- Holds a projector upside down, just outside a simulator cab, and lets it be aimed.
- Datum: the cab's axis and the top of its roof; r runs outward, y across.
- Cab roof: flat, ends at r = 1,175. Four M8 studs stand up 16 mm at r = 930 and 1,090, y = ±80.
- Projector: 18 kg, centred at r = 1,380, with M8 threads in its feet at (1,250, 0) and (1,475, ±90). The feet hang about 24 below the roof's top.
- Aim: height, tilt and roll by those three screws; yaw by at least 3 degrees each way.
- Room above: 66 mm, under a ring that begins at r = 1,495. Nothing may pass r = 1,520.
- Load: 1.5 g, shaken. The picture must not visibly move.
- 16 a year.

Stiffness decides, because any tilt of the projector moves the picture. The load is 18 × 9.81 × 1.5 = 265 N, 205 mm beyond the roof's edge. A flat 240 × 4 strip would tilt by about 0.02 rad, some 20 mm on a screen 1 m away. With both long edges folded up to 40, the section is nearly a hundred times stiffer and its own tilt falls to about 0.0002 rad; what the cab's roof sheet adds is to be tested.

So it is a channel in 4 mm mild steel, 605 long from r = 900 to 1,505, laser-cut and folded twice. The flanges point up, away from the projector, and stay 26 mm below the ring.

Three slots, 9 wide and 16 between centres, let the projector's screws shift 8 mm each way. If all three ran along y, the two outer ones, 180 apart, would allow only 1 / 180 rad of yaw. The 11 mm stud holes add 0.8 degrees, so the yaw would end near 1 degree and miss the 3 asked. So each slot lies square to its line from the projector's centre, which turns the outer two 43 degrees off y, with their far ends toward the cab. The screws are at most 131 mm from that centre, where 3 degrees take 6.9 mm each way; the 8 mm give 8 / 131 rad, or 3.5 degrees, without the stud holes. The screws' arcs leave the straight slots by 0.2 mm, which the play of 0.5 mm round each screw takes up.

The part in build123d (millimetres):

```python
"""Projector hanger. A channel that reaches out over the cab's side."""

from build123d import *

PROJECTOR_R = 1380
PROJECTOR_SCREWS = [(-130, 0), (95, -90), (95, 90)]
HANGER, HANGER_R, HANGER_SLOT, HANGER_STUDS = (240, 40, 4), (900, 1505), 16, [(r, y) for r in (930, 1090) for y in (-80, 80)]
CLEAR = {3: 3.4, 4: 4.5, 5: 5.5, 6: 6.6, 8: 9, 12: 13.5, 16: 17.5, 20: 22}
LOW, HIGH = (Align.CENTER, Align.CENTER, Align.MIN), (Align.CENTER, Align.CENTER, Align.MAX)


def face_at(z, up=1):
    """A face square to z that looks up or down, with x kept: y runs the other way when it looks down."""
    return Plane((0, 0, z), x_dir=(1, 0, 0), z_dir=(0, 0, up))


def sink(plane, points, d, depth, lead_in=0):
    """Flat-bottomed holes into the face that the plane lies on."""
    with Locations(*[plane.location * Pos(*p) for p in points]):
        Cylinder(d / 2, depth, align=HIGH, mode=Mode.SUBTRACT)
        if lead_in:
            Cone(d / 2, d / 2 + lead_in, lead_in, align=HIGH, mode=Mode.SUBTRACT)


def outline(corners):
    return Face(Wire.make_polygon([(*p, 0) for p in corners]))


def beside(line, by):
    """The corners of a line that runs beside this one, on its left."""
    normals = [Vector(a[1] - b[1], b[0] - a[0]).normalized() for a, b in zip(line, line[1:])]
    shifts = [(m + n) * (by / (1 + m.dot(n))) for m, n in zip(normals[:1] + normals, normals + normals[-1:])]
    return [(p[0] + s.X, p[1] + s.Y) for p, s in zip(line, shifts)]


def folded(line, t, r=None):
    """The section of a bent sheet that lies to the left of the line, with an inside radius r."""
    r, other = r or t, beside(line, t)
    section = outline(line + other[::-1])
    for a, b, c, twin in zip(line, line[1:], line[2:], other[1:]):
        left = (Vector(b) - Vector(a)).cross(Vector(c) - Vector(b)).Z > 0
        for corner, radius in ((b, r + t * left), (twin, r + t * (not left))):
            section = section.fillet_2d(radius, [section.vertices().sort_by_distance(corner)[0]])
    return section


def tray(w, h, depth, t, sides=(0, 90, 180, 270), r=None):
    """A folded tray, w x h outside, its floor on z = 0 and its flanges up; the corners close to 0.5."""
    bend = (r or t) + t
    with BuildPart() as sheet:
        Box(w - 2 * bend, h - 2 * bend, t, align=LOW)
        for side in (0, 90, 180, 270):
            half, long = (w / 2, h) if side % 180 == 0 else (h / 2, w)
            with Locations(Rot(0, 0, side)):
                if side in sides:
                    add(Solid.extrude(Plane.XZ.offset(bend - long / 2) * folded([(half - bend - t, 0), (half, 0), (half, depth)], t, r), (0, 2 * bend - long, 0)))
                    with Locations((half - t / 2, 0, bend + t)):
                        Box(t, long - 2 * t - 1, depth - bend - t, align=LOW)
                else:
                    with Locations((half - bend / 2, 0, 0)):
                        Box(bend, long - 2 * bend, t, align=LOW)
    return sheet.part


def shifted(points, x=0, y=0):
    return [(p[0] + x, p[1] + y) for p in points]


def middle(span):
    return (span[0] + span[1]) / 2


def width(span):
    return span[1] - span[0]


ADJUSTERS = shifted(PROJECTOR_SCREWS, PROJECTOR_R)

wide, high, t = HANGER
with BuildPart() as hanger:
    with Locations((middle(HANGER_R), 0)):
        add(tray(width(HANGER_R), wide, high, t, (90, 270)))
    sink(face_at(t), HANGER_STUDS, 11, t)
    with BuildSketch():
        # each slot lies square to its line from the projector's centre, about which the projector yaws
        with Locations(*[Plane((*p, 0), x_dir=(p[0] - PROJECTOR_R, p[1], 0), z_dir=(0, 0, 1)).location for p in ADJUSTERS]):
            SlotCenterToCenter(HANGER_SLOT, CLEAR[8], rotation=90)
    extrude(amount=t, mode=Mode.SUBTRACT)

result = hanger.part
```
